Close the rear end of a motor housing and let its cable out.

The housing is an aluminium tube with a 1.4 mm wall. Heights are from the machine's seat.
- Outline: 60 mm wide, flanks curving in above 50 mm to 54.4 mm at the top, from 0.5 to 75 mm high. Its corners are rounded by 3 mm at the top and 2 mm at the foot.
- Inside, two ports 6.4 mm high stand in from the flanks to ±20.8 mm, at 64 mm height. M3 bolts with 5.6 mm heads come through them from behind, 24 mm to either side of the middle, and pull the part on.
- An encoder board stands inside; its screw heads, at 31 mm height, come to 3.3 mm from the tube's end.
- The cable, 6.8 mm thick, leaves in the middle at 64.5 mm height through a standard snap-in bushing. This needs a 12 mm hole with flats 10.8 mm apart, in a panel 0.8 to 2.4 mm thick.
- The part must not shift on the tube, and small errors of outline shouldn't show.
- Up to 40 °C around it, warmer inside.

Make 6,000 a year.

It is a light closure with a shaped hole and a visible face, so it is moulded. PC-ABS is tough and stands the warmth of the housing.

The bushing sets the thickness: at most 2.4 mm, so the plate is 2.2 mm all over. The hole has its two flats moulded in, which stop the bushing from turning with the cable.

A lip 3 mm long enters the tube with 0.15 mm of play and keeps the cap from shifting. It is interrupted at the two ports and ends short of the encoder's screw heads. A rib as deep as the lip crosses the plate at 38 mm, half way up, and stiffens the flat face.

The outline is 0.4 mm larger than the tube's at the flanks and the top, to hide a small mismatch. The lip's play lets the cap sit 0.15 mm to one side, and errors of outline add to it. An outline only 0.1 mm larger would bare 0.05 mm of the tube's end on the other side before any such error; 0.4 mm leaves 0.25 mm for them. The underside, which is out of sight, is only 0.1 mm larger, to stay clear of the seat. The outer edge is rounded by 0.8 mm.

Two 3.6 mm holes take the M3 bolts. Their heads bear on plastic, so they are tightened lightly.

CAD program (CadQuery, mm):

```python
"""Rear cap. y = 0 is the face that lies on the tube's end, and +y points out of the tube; z is the height from the machine's seat."""

import math
import cadquery as cq

TOP_R = 3
CLEAR_Z = 0.5  # the tube's underside is clear of the seat
UNIT_W, UNIT_TOP_W, UNIT_BOW_Z, UNIT_TOP_Z, UNIT_FOOT_R = 60, 54.4, 50, 75, 2
LIP_T, LIP_L, LIP_PLAY = 1.6, 3, 0.15
SLEEVE_T = 1.4
ENDCAP_T, ENDCAP_RIB_Z = 2.2, 38
TIE_SCREWS = [(-24, 64), (24, 64)]  # the M3 bolts, through the cap and the tube's ports
PORT_D = 6.4
CABLE_Z = 64.5
CLEARANCE = {2.5: 2.9, 3: 3.4, 4: 4.5}


def front(y, z=0):
    """A plane across the tube that faces into it; its own y is up."""
    return cq.Workplane(cq.Plane((0, y, z), xDir=(1, 0, 0), normal=(0, -1, 0)))


def rear(y, z=0):
    """A plane across the tube that faces out of its rear end; its own y is up."""
    return cq.Workplane(cq.Plane((0, y, z), xDir=(-1, 0, 0), normal=(0, 1, 0)))


def bowed(width, top_width, bottom, bow, top, top_r, foot_r=0):
    """An outline like the tube's: upright flanks that bow inwards at the top."""
    half_angle = math.atan2((width - top_width) / 2, top - bow)
    bow_r = (top - bow) / math.sin(2 * half_angle)
    mid_x = width / 2 - bow_r * (1 - math.cos(half_angle))
    mid_y = bow + bow_r * math.sin(half_angle)
    outline = (
        cq.Sketch()
        .segment((-width / 2, bottom), (width / 2, bottom))
        .segment((width / 2, bow))
        .arc((mid_x, mid_y), (top_width / 2, top))
        .segment((-top_width / 2, top))
        .arc((-mid_x, mid_y), (-width / 2, bow))
        .close()
        .assemble()
        .vertices(">Y")
        .fillet(top_r)
        .reset()
    )
    if foot_r:
        outline = outline.vertices("<Y").fillet(foot_r).reset()
    return outline


def unit_outline(inset=0, bottom=CLEAR_Z, least_foot_r=1):
    return bowed(UNIT_W - 2 * inset, UNIT_TOP_W - 2 * inset, bottom + inset, UNIT_BOW_Z, UNIT_TOP_Z - inset, max(TOP_R - inset, 1.2), max(UNIT_FOOT_R - inset, least_foot_r))


def ports(y, grow=0):
    """Where the tube's two ports stand in from its flanks."""
    height = PORT_D + 2 * grow
    return rear(y).pushPoints([(x + math.copysign(5, x), z) for x, z in TIE_SCREWS]).slot2D(10 + height, height)


BUSH_HOLE = 12  # panel hole, diameter
BUSH_FLATS = 10.8  # panel hole, across its two flats

cap = (
    rear(0)
    .placeSketch(unit_outline(-0.4, CLEAR_Z + 0.3))  # 0.4 over the tube at flanks and top, 0.1 at the underside
    .extrude(ENDCAP_T, taper=2)
    .faces(">Y")
    .edges()
    .fillet(0.8)
)

# lip and rib
rib = front(0, ENDCAP_RIB_Z).rect(UNIT_W, 1.3).extrude(LIP_L, taper=1)
pocket = rear(-LIP_L).placeSketch(unit_outline(SLEEVE_T + LIP_PLAY + LIP_T - 0.2)).extrude(LIP_L, taper=2).cut(rib)
lip = front(0).placeSketch(unit_outline(SLEEVE_T + LIP_PLAY)).extrude(LIP_L, taper=2).cut(pocket)
cap = cap.union(lip)

floors = cq.selectors.BoxSelector((-28, -0.1, 2), (28, 0.1, 74), boundingbox=True)
cap = cap.faces(floors).edges().fillet(0.6)

cap = cap.cut(ports(-LIP_L, 0.6).extrude(LIP_L, taper=2))
cap = cap.cut(rear(0).pushPoints(TIE_SCREWS).circle((CLEARANCE[3] + 0.2) / 2).extrude(ENDCAP_T))

# the strain relief bushing's cut-out
bush = cq.Sketch().circle(BUSH_HOLE / 2).rect(BUSH_HOLE, BUSH_FLATS, mode="i")
cap = cap.cut(rear(0, CABLE_Z).placeSketch(bush).extrude(ENDCAP_T))

result = cap
```
